One side of a holding brake's friction disc rubs on a fixed plate, which is what we need here. Six springs press the disc's band, 33 to 39 mm in diameter, against it with 166 N, and it takes 1.05 Nm. Let the rubbing face be the datum. Behind it, three spacers, 5 mm across with 3.2 mm bores, stand at radius 22.25 mm, 120° apart, and M3 screws pass through them into the magnet. The disc's turning collar, 24 mm across, reaches 2.4 mm forwards through the plate. Live solder joints end 5.18 mm in front of the datum, and must keep at least 2.5 mm of air to any metal, screws included. The housing's bore is 51 mm. The brake runs dry; yearly quantity 30,000.

The air gap sets the thickness: 5.18 mm less 2.5 mm leaves 2.68 mm for plate and screw heads together. So the plate is 2.4 mm thick and its M3 screws are countersunk flush, which keeps 2.78 mm to the live joints. Heads on top would use up that distance.

It is blanked from 2.5 mm DC01 strip and ground on the rubbing face, which needs to be flat. Blackening protects it in a dry brake without a soft coating on the friction face.

The outside is 49.6 mm, clear of the housing by 0.7 mm. A closed 3.2 mm hole at 22.25 mm radius would leave a rim of only 0.95 mm, too thin to pierce in this strip, so the screw holes are notches open to the edge. The spacers still bear on both sides of each notch. The 25 mm bore clears the disc's collar by 0.5 mm all round.

CAD program (FreeCAD, mm):

```python
"""Brake plate. Its screws lie flush, clear of the live joints on the connection board.

The countersunk front face lies on z = 0; the rubbing face, the brief's datum, is at z = 2.4, and the spacers stand beyond it.
"""

import math
import FreeCAD as App
import Part
from FreeCAD import Vector

PLATE_SINK_D = 6.3
BRAKE_SCREW_R, LEAD_ANGLE = 22.25, 55
BRAKE_ANGLES = [LEAD_ANGLE + 60 + 120 * k for k in range(3)]
PLATE_T = 2.4
ARMATURE_D = 49.6
PLATE_BORE = 25
SPACER_BORE = 3.2

Z = Vector(0, 0, 1)


def notched_ring(outside, bore, notch):
    """A brake plate, with three notches round the screws."""
    ring = Part.makeCylinder(outside / 2, PLATE_T).cut(Part.makeCylinder(bore / 2, PLATE_T))
    # The seam of the rim falls in a notch
    ring = ring.rotated(Vector(), Z, BRAKE_ANGLES[0])

    r = notch / 2
    inner_top, inner_bottom = Vector(BRAKE_SCREW_R, r, 0), Vector(BRAKE_SCREW_R, -r, 0)
    outer_top, outer_bottom = Vector(BRAKE_SCREW_R + 5, r, 0), Vector(BRAKE_SCREW_R + 5, -r, 0)
    outline = Part.Wire([
        Part.Arc(inner_top, Vector(BRAKE_SCREW_R - r, 0, 0), inner_bottom).toShape(),
        Part.LineSegment(inner_bottom, outer_bottom).toShape(),
        Part.LineSegment(outer_bottom, outer_top).toShape(),
        Part.LineSegment(outer_top, inner_top).toShape(),
    ])
    slot = Part.Face(outline).extrude(Vector(0, 0, PLATE_T))
    for angle in BRAKE_ANGLES:
        ring = ring.cut(slot.rotated(Vector(), Z, angle))
    return ring


plate = notched_ring(ARMATURE_D, PLATE_BORE, SPACER_BORE)

# 90 degree countersinks, open to the front face
sink_depth = PLATE_SINK_D / 2 / math.tan(math.radians(90 / 2))
sink = Part.makeCone(PLATE_SINK_D / 2, 0, sink_depth, Vector(BRAKE_SCREW_R, 0, 0))
for a in BRAKE_ANGLES:
    plate = plate.cut(sink.rotated(Vector(), Z, a))

result = plate.removeSplitter()
Part.show(result)
```
